Under the 50 mm wide tail of a quadcopter hangs a 47 mm wide lithium battery, and this part goes between them to grip it and keep it off the screws. Measured aft from the second pair of screw heads, the heads (5.6 mm across, 2.4 mm high) are at -19 mm, 15 mm either side of the centre line, and at 0 and 102 mm, 20 mm either side, a 16 mm wide strap rises into the tail at 52 mm, from 18 mm either side outward, and two cable ties 1 mm thick cross under the tail at 73 and 93 mm. The battery, 170 mm long, lies from -63 to 107 mm, with its front on a second pad, from -68 to -35 mm, whose underside is level with this one's. It is slid up to 30 mm forward for trim, rebounds with up to 45 N after a hard landing, and may hang no more than 15 mm below the tail; one per craft makes 200 a year.

A hard screw head pressed into a lithium cell is the danger here, so thickness comes first. I cut the pad from 8 mm foam. Squeezed to half, it is still 4 mm thick and keeps the battery 1.6 mm off the 2.4 mm heads. Foam also gives way over the two cable ties and grips the sleeve, yet lets the battery slide once the strap is slack.

The pad is 92 mm long, from 5 to 97 mm, and stops 2.2 mm short of the heads at both ends. At 46 mm it is nearly as wide as the battery. With the battery slid fully forward, the pad's last 20 mm lie bare; even if the other 30 cm² take the whole 45 N, they see about 15 kPa. Soft upholstery foam would be crushed well past half by that, so the pad must be cut from closed-cell sponge rubber that takes at least 35 kPa to squeeze by a quarter.

The strap would foul a plain rectangle, so the pad narrows to 34 mm over a length of 24 mm in the middle. That clears the strap by 1 mm on each side and by 4 mm at its edges. The outline is a simple flat cut with 2 mm corners.

CAD program (CadQuery, mm):

```python
"""Pack pad. Under the tail, with a waist where the strap goes up through the slots.

y runs aft, with the second pair of screw heads at y = 108; z = 0 is the face against the battery.
"""

import cadquery as cq

TAIL_SLOT = (24, 4)
TAIL_ROWS = (129, 160, 191)
PACK_PAD_T, PAD_W, PAD_WAIST = 8, 46, 34                # squeezed to half, the pads still keep the pack off the screws' heads
PACK_PAD = (113, 205)


(front, rear), side, waist = PACK_PAD, PAD_W / 2, PAD_WAIST / 2
near, far = (TAIL_ROWS[1] + way * TAIL_SLOT[0] / 2 for way in (-1, 1))
half = [(side, front), (side, near), (waist, near), (waist, far), (side, far), (side, rear)]
pad = (
    cq.Workplane("XY")
    .polyline([*half, *[(-x, y) for x, y in reversed(half)]])
    .close()
    .extrude(PACK_PAD_T)
    .edges("|Z")
    .fillet(2)
)

result = pad
```
